The inner side of a rubber track's frame carries the final drive alone and joins the frame to the tractor. From the sprocket's axis (forward, up, in mm): the drive needs a 140 pilot and six M12 bolts on a 172 circle. Two beams of hot-finished 80 mm square tube with 15 mm corners enter at (−630, 36) and (−296, 36). Four M12 roller bolts lie at −615, −435, −255 and −75, all 230 down. A sliding key 60 high runs at −75, open to the rear, its front end reaching −661. An M12 cylinder bolt sits at (−434, 36), a hose port at (−530, −75), and three M8 cover screws at (−1020, −150), (−895, −220) and (−920, −22). The ground is 340 down. The belt runs round this part, its inside 155 from the sprocket's axis and 65 from the roller bolts' axes. The belt loads the sprocket with up to 20 kN rearward, 97 mm outboard of this part. Mud and stones get in. Twenty a year.

The belt's pull stands off the plate and bends it about an upright line just behind the drive. There it is about 370 mm high. At 15 mm thick it takes 20 kN × 104.5 mm = 2.1 kNm over 13,900 mm³, or 150 MPa. At 8 mm it would see over 500 MPa, beyond S355.

I laser-cut it in one piece, so drive, rollers and beam holes keep their distances without machining. The nose is rounded about the drive.

The beam holes are 81.5 mm square. Hot-finished tube may be 1% over or under, 79.2 to 80.8 mm, so a beam could be 0.6 mm too big for a close hole of 80.2 mm. At 81.5 mm every beam enters, with 0.35 to 1.15 mm a side. The beams are loose in their holes, so a jig must hold them in place for welding. The key's slot is 60.8 mm high for free sliding and ends 8 mm beyond the key's last position. The pilot hole is 140.5 mm, a 50 mm window reaches the hose port, and the cover holes are tapped M8.

The part in build123d (millimetres):

```python
"""Right track plate. x runs forward, y to the left and z up from the ground.
The sprocket's axis is at x = 620, z = 340; the middle of the plate's thickness is at y = 0."""

from collections import namedtuple
from math import acos, cos, radians, sin, tan
from build123d import *

X, Y, Z = (1, 0, 0), (0, 1, 0), (0, 0, 1)
THROUGH = 3000
CLEAR = {3: 3.4, 4: 4.5, 5: 5.5, 6: 6.6, 8: 9, 10: 11, 12: 13.5, 16: 17.5, 20: 22, 22: 22.5}
BEAM_GAP = 1.5  # over both sides; hot-finished tube may be 1% over or under size


def polar(r, angle, centre=(0, 0)):
    return centre[0] + r * cos(radians(angle)), centre[1] + r * sin(radians(angle))


def ring(d, count, centre=(0, 0), start=0):
    return [polar(d / 2, start + 360 * k / count, centre) for k in range(count)]


def both(half, middle=0):
    return middle - half, middle + half


Ram = namedtuple("Ram", "bore rod stroke closed fork")
RAM_CAP = 25
TENSION_RAM = Ram(40, 25, 100, 170, None)
BELT_T = 22
LUG_H = 23
SPROCKET = (620, 340)
IDLER_R = 220
ROLLER_R = 65
IDLER = (-365, BELT_T + LUG_H + IDLER_R)
ROLLERS = [(5 + 180 * k, BELT_T + LUG_H + ROLLER_R) for k in range(4)]
INNER_T = 15
TRACK_TOP = 445
TRACK_BOTTOM = 75
KEY_H = 60
YOKE_X = -135
YOKE_T = 20
SLACKENING = 80  # how far the idler goes in for a change of belt; the rest of the stroke takes up wear
ANCHOR_X = YOKE_X + YOKE_T + TENSION_RAM.closed + SLACKENING
BEAM = 80
BEAM_CORNER = 15
BEAM_Z = 376
BEAM_X, WIDENING_X = {-1: (-10, 324), 1: (102, 436)}, {-1: 186, 1: 240}  # by track: -1 is the right one, 1 the left
MOTOR_PILOT = 140
MOTOR_BOLTS = ring(172, 6, start=30)
IDLER_COVER_BOLTS = [(-400, 190), (-275, 120), (-300, 318)]


def sketch_plane(axis, level=0):
    """The plane across an axis at a level, and the way in which levels rise."""
    if isinstance(axis, Plane):
        return axis.offset(level), axis.z_dir
    return {X: Plane.YZ.offset(level), Y: Plane.XZ.offset(-level), Z: Plane.XY.offset(level)}[axis], Vector(axis)


def path(points, closed=False):
    """Straight lines through (u, v); a third number rounds that corner."""
    spots, runs = [Vector(p[0], p[1]) for p in points], []
    for k, p in enumerate(points):
        if len(p) < 3 or not p[2]:
            runs.append([spots[k]])
            continue
        a, b = ((spots[j % len(spots)] - spots[k]).normalized() for j in (k - 1, k + 1))
        half = acos(a.dot(b)) / 2
        back, rise = p[2] / tan(half), p[2] / sin(half) - p[2]
        runs.append([spots[k] + a * back, spots[k] + (a + b).normalized() * rise, spots[k] + b * back])
    edges = []
    for run, following in zip(runs, runs[1:] + [runs[0] if closed else None]):
        if len(run) == 3:
            edges.append(Edge.make_three_point_arc(*run))
        if following and (following[0] - run[-1]).length > 1e-6:
            edges.append(Edge.make_line(run[-1], following[0]))
    return Wire(edges)


def rect(u0, u1, v0, v1, r=0):
    return [(u0, v0, r), (u1, v0, r), (u1, v1, r), (u0, v1, r)]


def centred(w, h, r=0, at=(0, 0)):
    return rect(*both(w / 2, at[0]), *both(h / 2, at[1]), r)


def pad(axis, outline, start, end, mode=Mode.ADD):
    """Extrudes an outline, or a tuple of outlines, between two levels of an axis."""
    plane, way = sketch_plane(axis, start)
    faces = [plane * Face(o if isinstance(o, Wire) else path(o, True)) for o in (outline if isinstance(outline, tuple) else (outline,))]
    extrude(faces, abs(end - start), dir=way * (1 if end > start else -1), mode=mode)


def cut(axis, outline, start=-THROUGH, end=THROUGH):
    pad(axis, outline, start, end, Mode.SUBTRACT)


def boss(axis, d, start, end, spots=((0, 0),), mode=Mode.ADD):
    pad(axis, tuple(Wire.make_circle(d / 2, Plane((*spot, 0))) for spot in spots), start, end, mode)


def drill(axis, d, spots=((0, 0),), start=-THROUGH, end=THROUGH):
    boss(axis, d, start, end, spots, Mode.SUBTRACT)


def track_plate(nose, t):
    """A side of the track frame, with the slot in which the idler's fork slides."""
    low, high = both(KEY_H / 2 + 0.4, IDLER[1])
    slot_end = YOKE_X + YOKE_T + SLACKENING + 2
    pad(Y, [(-330, TRACK_BOTTOM, 20), *nose, (-300, TRACK_TOP, 30), (-440, 330, 20), (-440, high), (slot_end, high), (slot_end, low),
            (-440, low), (-440, 160, 20)], *both(t / 2))
    drill(Y, CLEAR[12], ROLLERS)
    drill(Y, 8, IDLER_COVER_BOLTS)


side = -1

with BuildPart() as plate:
    track_plate([(580, TRACK_BOTTOM, 20), (745, 285, 80), (720, 455, 90), (480, TRACK_TOP)], INNER_T)
    drill(Y, MOTOR_PILOT + 0.5, [SPROCKET])
    drill(Y, 50, [(ANCHOR_X - RAM_CAP - 20, IDLER[1])])
    drill(Y, CLEAR[12], [(SPROCKET[0] + x, SPROCKET[1] + z) for x, z in MOTOR_BOLTS] + [(WIDENING_X[side], BEAM_Z)])
    cut(Y, tuple(centred(BEAM + BEAM_GAP, BEAM + BEAM_GAP, BEAM_CORNER, (x, BEAM_Z)) for x in BEAM_X[side]))

result = plate.part
```
